At the front of the carrier, the main switch's knob sits sunk behind the painted cover. I want a surround that closes the space about the knob, so fingers don't get past it into the electrics.

Measure from the front face of the upright 3 mm steel stand that holds the switch. The knob is 52 mm in diameter and sticks out 25.5 mm. The inside of the cover is 27.5 mm ahead of the stand, with a 62 mm square opening centred on the knob. The cover is lowered from above over the finished stand and must not catch. The only load is a knock from a hand. 200 a year.

A short piece of square tube does this with one saw cut at each end, so there is nothing to fold or seam. It is S235, 65 mm outside with a 1.5 mm wall, welded to the stand and coated.

The inside is 62 mm, in line with the cover's opening, so there is no step to catch dirt or a finger. Around the 52 mm knob that leaves 5 mm at the flats, and more in the corners, where fingertips get hold of the grip.

It is 25.5 mm long, which stops 2 mm short of the cover's inner face. The cover can then come down past it without scraping paint, and the slit that remains is too narrow for a finger. The tube's own 3 mm corner radius is kept.

CAD program (OpenSCAD, mm):

```openscad
// Switch well.

$fn = 96;

SHEET = 1.5;
BODY_L = 1310;
SWITCH_WELL = 62;
TUBE_R = 3;
STAND_X = 626;

SWITCH_WELL_L = BODY_L / 2 - SHEET - 2 - STAND_X;

module rounded_square(size, radius) {
    offset(r = radius)
        square(size - 2 * radius, center = true);
}

module square_tube(size, wall, radius) {
    difference() {
        rounded_square(size, radius);
        rounded_square(size - 2 * wall, radius - wall);
    }
}

linear_extrude(height = SWITCH_WELL_L)
    square_tube(SWITCH_WELL + 2 * SHEET, SHEET, TUBE_R);
```
